This frame carries a vacuum robot's main brush and lets it follow the floor. Datum: floor under the robot's centre; y toward the tail.

- Brush: 39 across, x -70 to 62, axis at y 4, z 19.3. Its drive square sits 4.7 deep in the gear case, so it slides that far toward x -80 and then must come out downward. Its bush at x -80 is 9 across, with a flange 12 across at x -73.
- Gear case at x 68: spigot 17 across, fixing screws (2.9) at y -22.5 and 29, z 19.3. Peak torque is 0.25 N m. Its motor, 27.7 across, lies above the brush from x 30 to 68, axis at y -22, z 45.3.
- Hinge: grooves 4.3 wide at x ±49, y -36, z 19.3. The frame rises 8 degrees. Down, it rests on the chassis floor, z 16, near x -84, y 17.
- Dust bin behind: its front is curved about the hinge at radius 72.8, with an inlet x -28 to 14, z 29 to 44. A glued rubber sleeve bridges the gap.
- A guard snaps on from below at x -60 and 30, front and rear.

Hair, grit and damp. 100,000 a year.

The frame is a hood, open below, so the brush comes out that way when the guard is off, once it has slid 4.7 mm out of the gear case; the bush's flange has 78 - 73 = 5 mm for that before it meets the end wall. Its inside radius is 20.5, which leaves 1 mm round the brush and keeps the air moving along it. Both end walls have slots open downward: 9 wide for the bush and 17.2 for the gear case's spigot.

Two arms run forward to 4 mm pivots, moulded on. They are 40 mm ahead of the brush, so 8 degrees gives 40 x sin 8 = 5.6 mm of rise. A tab at the right-hand end rests on the chassis floor and sets the lowest position.

The outlet, 42 x 22, ends in a collar for the rubber sleeve. The collar leans 10 degrees, roughly following the bin's curved front.

ABS with 2 mm walls is stiff enough and light, which matters because the frame follows the floor by its own weight. The mould parts at the brush's axis; slides form the outlet and the gear case's screw holes. Ridges 0.8 high, front and rear, hold the guard's latches.

A plain round hood would clear the motor by only 0.02 mm, near y -12, z 35, and moulding tolerance would use that up. So the hood's outside has a hollow of radius 14.25 about the motor's axis, from x 29 to 68. That gives 0.4 mm of air and leaves 1.6 mm of wall. The hollow faces upward, so it needs no slide.

The part in FreeCAD (millimetres):

```python
"""Brush frame."""

import math
import FreeCAD as App
import Part
from FreeCAD import Vector

WALL = 2
DRAFT = 1
RIB_DRAFT = 0.6
COVE = WALL / 2
PILOT = 2.3
FLOOR_Z = 14
FLOOR_TOP = FLOOR_Z + WALL
ROLLER_Y = 4
ROLLER_Z = 19.3
HOOD_X, HOOD_R, HOOD_Z = (-80, 68), 22.5, 6
PIVOT_Y = -36
PIVOT_X = 45
PIVOT_D = 4
BRUSH_SCREWS = [(-26.5, 0), (25, 0)]
MOTOR_R, MOTOR_LEAN = 36.8, 135  # from the brush's axis to the motor's
MOTOR_D, MOTOR_X, MOTOR_AIR = 27.7, 30, 0.4
GUARD_LATCHES, LATCH_W = (-60, 30), 8.4
OUTLET, COLLAR_Y, COLLAR_LEAN = (-28, 14, 21, 43), 32, 10


def polar(r, angle, centre=(0, 0)):
    return (centre[0] + r * math.cos(math.radians(angle)), centre[1] + r * math.sin(math.radians(angle)))


def lean(height, draft=DRAFT):
    return abs(height) * math.tan(math.radians(draft))


def about(centre, points):
    return [(centre[0] + x, centre[1] + y) for x, y in points]


def outline(points, radii=None):
    """A closed polygon, its corners rounded by the radii."""
    radii = radii or [0] * len(points)
    stops = []
    for i, (p, r) in enumerate(zip(points, radii)):
        if r > 0:
            u = (points[i - 1] - p).normalize()
            v = (points[(i + 1) % len(points)] - p).normalize()
            half_angle = u.getAngle(v) / 2
            reach = r / math.tan(half_angle)
            middle = (u + v).normalize() * (r / math.sin(half_angle) - r)
            stops.append([p + u * reach, p + middle, p + v * reach])
        else:
            stops.append([p])
    edges = []
    for stop, following in zip(stops, stops[1:] + stops[:1]):
        if len(stop) == 3:
            edges.append(Part.Arc(*stop).toShape())
        edges.append(Part.LineSegment(stop[-1], following[0]).toShape())
    return Part.Wire(edges)


def slab(x0, x1, y0, y1, z0, z1, draft=DRAFT, r=0, inset=0):
    """A block from z0, where it has its size, to z1, narrowing by the draft."""
    x0, x1 = sorted((x0, x1))
    sections = []
    for z, i in ((z0, inset), (z1, inset + lean(z1 - z0, draft))):
        points = [Vector(x0 + i, y0 + i, z), Vector(x1 - i, y0 + i, z), Vector(x1 - i, y1 - i, z), Vector(x0 + i, y1 - i, z)]
        sections.append(outline(points, [max(r - i, 0)] * 4))
    return Part.makeLoft(sections, True, True)


def link(a, da, b, db):
    """Two circles and the tangents between them, across the x axis."""
    way = math.degrees(math.atan2(b[1] - a[1], b[0] - a[0]))
    spread = math.degrees(math.acos((da - db) / 2 / math.hypot(b[0] - a[0], b[1] - a[1])))
    tail = [Vector(0, *polar(da / 2, way + t, a)) for t in (spread, 180, -spread)]
    head = [Vector(0, *polar(db / 2, way + t, b)) for t in (-spread, 0, spread)]
    return Part.Wire([
        Part.Arc(*tail).toShape(),
        Part.LineSegment(tail[2], head[0]).toShape(),
        Part.Arc(*head).toShape(),
        Part.LineSegment(head[2], tail[0]).toShape(),
    ])


def pad(wire, x0, x1):
    """Extrudes a section across the x axis from x0 to x1."""
    return Part.Face(wire).extrude(Vector(x1 - x0, 0, 0)).translated(Vector(x0, 0, 0))


def ends(x0, x1, top, draft=DRAFT):
    """The room between two end walls that lean inward from the roller's height up."""
    i = lean(top - ROLLER_Z, draft)
    wire = outline([Vector(x0, -60, ROLLER_Z), Vector(x1, -60, ROLLER_Z), Vector(x1 - i, -60, top), Vector(x0 + i, -60, top)])
    return Part.Face(wire).extrude(Vector(0, 120, 0))


def hood_section(inset):
    r, y = HOOD_R - inset, ROLLER_Y
    spread = lean(r)
    points = [
        Vector(0, y - r - spread, ROLLER_Z),
        Vector(0, y - r + 0.02, ROLLER_Z + r),
        Vector(0, y + r - 0.02, ROLLER_Z + r),
        Vector(0, y + r + spread, ROLLER_Z),
    ]
    return outline(points, [0, r - 0.4, r - 0.4, 0])


def hood_slots():
    """Open below: for the roller's bush at one end, for the gear case's spigot at the other."""
    slots = [(9, HOOD_X[0] - 2, HOOD_X[0] + 3), (17.2, HOOD_X[1] - 3, HOOD_X[1] + 2)]
    return [pad(link((ROLLER_Y, ROLLER_Z), d, (ROLLER_Y, 0), d + 0.6), a, b) for d, a, b in slots]


def collar_end(z):
    return COLLAR_Y - (z - ROLLER_Z) * math.tan(math.radians(COLLAR_LEAN))


def hood_outlet():
    outlet = slab(*OUTLET, -50, -ROLLER_Y - 6, RIB_DRAFT, 1.3, -0.3)
    return outlet.rotated(Vector(0, 0, 0), Vector(1, 0, 0), 90)


def hood_pilots():
    x = HOOD_X[1] - 8.5
    return [Part.makeCylinder(PILOT / 2, 110 - x, Vector(x, y, z), Vector(1, 0, 0)) for y, z in about((ROLLER_Y, ROLLER_Z), BRUSH_SCREWS)]


def motor_hollow():
    """Keeps the hood's outside clear of the motor; open at the end, where the motor slides in."""
    axis = polar(MOTOR_R, MOTOR_LEAN, (ROLLER_Y, ROLLER_Z))
    return Part.makeCylinder(MOTOR_D / 2 + MOTOR_AIR, HOOD_X[1] - MOTOR_X + 2, Vector(MOTOR_X - 1, *axis), Vector(1, 0, 0))


def on_hood(way, *corners):
    """A section whose corners count outward from the hood's rear (1) or front (-1) wall."""
    return outline([Vector(0, ROLLER_Y + way * (HOOD_R + lean(HOOD_R) + out), z) for out, z in corners])


half = HOOD_R + lean(HOOD_R)
hood = pad(hood_section(0), -100, 100).common(ends(*HOOD_X, 60))
parts = [slab(*HOOD_X, ROLLER_Y - half, ROLLER_Y + half, ROLLER_Z, HOOD_Z, RIB_DRAFT)]

# Outlet to the bin
top = OUTLET[3] + WALL + 0.3
collar = outline([
    Vector(0, ROLLER_Y + 3.6, ROLLER_Z),
    Vector(0, COLLAR_Y, ROLLER_Z),
    Vector(0, collar_end(top), top),
    Vector(0, ROLLER_Y + 4, top),
])
parts.append(pad(collar, -60, 60).common(ends(OUTLET[0] - 2.6, OUTLET[1] + 2.6, top, RIB_DRAFT)))

# Pivot arms, the tab that rests on the chassis, bosses for the gear case, ridges for the guard's latches
for side in (1, -1):
    arm = (side * (PIVOT_X - 1.5), side * (PIVOT_X + 1.7), PIVOT_Y - 3, ROLLER_Y - 10)
    parts.append(slab(*arm, ROLLER_Z, ROLLER_Z + 4.5))
    parts.append(slab(*arm, ROLLER_Z, ROLLER_Z - 2.3))
    parts.append(Part.makeCylinder(PIVOT_D / 2, 6.5, Vector(side * PIVOT_X, PIVOT_Y, ROLLER_Z), Vector(side, 0, 0)))
parts.append(slab(HOOD_X[0] - 8, HOOD_X[0] + 1, ROLLER_Y + 8, ROLLER_Y + 18, ROLLER_Z, FLOOR_TOP))
for y, z in about((ROLLER_Y, ROLLER_Z), BRUSH_SCREWS):
    parts.append(pad(link((y, z), 6, (y + math.copysign(4, ROLLER_Y - y), z), 5), HOOD_X[1] - 10, HOOD_X[1]))
for x in GUARD_LATCHES:
    for way in (1, -1):
        ridge = on_hood(way, (-0.5, ROLLER_Z - 2.6), (0.8, ROLLER_Z), (-0.5, ROLLER_Z + 1.3))
        parts.append(pad(ridge, x - LATCH_W / 2 - 1, x + LATCH_W / 2 + 1))
frame = hood.multiFuse(parts).removeSplitter()

vault = pad(hood_section(WALL), -100, 100).common(ends(HOOD_X[0] + WALL, HOOD_X[1] - WALL, 60)).Solids[0]
# The edges of the end walls, but for those at the bottom
arches = [
    edge for edge in vault.Edges
    if abs(edge.CenterOfMass.x - sum(HOOD_X) / 2) > 60 and edge.CenterOfMass.z > ROLLER_Z + 0.1
]
frame = frame.cut(vault.makeFillet(COVE, arches))
inset = WALL - lean(ROLLER_Z - HOOD_Z, RIB_DRAFT)
frame = frame.cut(slab(*HOOD_X, ROLLER_Y - half, ROLLER_Y + half, HOOD_Z, ROLLER_Z, RIB_DRAFT, COVE + inset, inset))
for tool in [*hood_slots(), hood_outlet(), *hood_pilots(), motor_hollow()]:
    frame = frame.cut(tool)

result = frame.removeSplitter()
Part.show(result)
```
